Design the fixed axle for the front idler of a rubber track.
- Two fork plates hold it. They are 4.76 mm thick and 63.5 mm apart inside, with 20.2 mm holes.
- Between them sit two 6204 bearings (20 mm bore, 14 mm wide) and three spacers of 11.8 mm, which fill the space.
- The idler turns with the outer rings; the inner rings must stand still and be clamped between the plates.
- An M10 screw with a washer 25 mm across and 4 mm thick closes the inboard end.
- With the robot reversing at peak torque, the belt pulls on the idler with up to 4 kN.
- The axle has to come out by hand tools for a bearing change.
- It runs in mud and water, and 80 are needed a year.

Because the inner rings stand still under the load, the axle can be a sliding fit. I turn it to 19.99 mm, and it draws out without a puller. The shank is bare steel and goes in greased, or it would rust into the rings.

Each bearing passes on 2 kN, 21 mm from the middle of the nearest plate. That bends the axle with 42,000 N·mm, or 54 MPa at this diameter, so S235 is enough.

The outboard end is a head 36 mm across and 6 mm thick, which bears on the plate round its hole. The shank is 72.5 mm long, while the plates measure 73.0 mm over their outer faces. The washer therefore presses on the plate and not on the axle's end, and the screw clamps plates, spacers and inner rings into one stack. The M10 thread is 21 mm deep. The head's outer edge is bevelled. A plain round head would give a spanner no hold: once the clamp lets go, a thread stiff with locker or rust could turn the axle along with the screw. The head therefore has two flats 30 mm apart, through its full thickness, and an open spanner holds it there. Beside each flat, 4.9 mm of the head still bears on the plate. Paint covers the head, with the fit and thread masked.

CAD program (build123d, mm):

```python
"""Idler axle."""

from build123d import *

PLATE = 4.76
LEAD_IN = 0.5
NOSE = 63.5
AXLE_TAP = 21
AXLE_DRILL = 25
B6204 = (20, 47, 14, 28.6)
SLIP = 0.01
HEAD_AF = 30  # an open spanner holds the axle while its screw is undone


def outline(*points):
    """A polygon; a third number rounds that corner."""
    flat = [p[:2] for p in points]
    if sum(a[0] * b[1] - b[0] * a[1] for a, b in zip(flat, flat[1:] + flat[:1])) < 0:
        flat.reverse()
    with BuildSketch() as sketch:
        Polygon(*flat, align=None)
        for p in points:
            if len(p) > 2:
                fillet(sketch.vertices().sort_by_distance((*p[:2], 0))[0], p[2])
    return sketch.sketch


def turned(*profile):
    """A body of revolution about z, from its (radius, z) corners."""
    with BuildPart() as body:
        revolve(Plane.XZ * outline(*profile), Axis.Z)
    return body.part


def tapped_end(z, way):
    """The profile of an M10 hole in a shaft's end, from the axis outward."""
    return [(0, z + way * AXLE_DRILL), (4.25, z + way * AXLE_DRILL), (4.25, z + way * AXLE_TAP), (5, z + way * AXLE_TAP), (5, z)]


r, end = (B6204[0] - SLIP) / 2, 0.5 - NOSE - 2 * PLATE

with BuildPart() as axle:
    add(turned(*tapped_end(end, 1), (r - LEAD_IN, end), (r, end + LEAD_IN), (r, 0), (18, 0), (18, 4.5), (16.5, 6), (0, 6)))
    with Locations((HEAD_AF / 2 + 5, 0, 0), (-HEAD_AF / 2 - 5, 0, 0)):
        Box(10, 40, 20, mode=Mode.SUBTRACT)  # the head's two flats; the cuts pass clear of the shank

result = axle.part
```
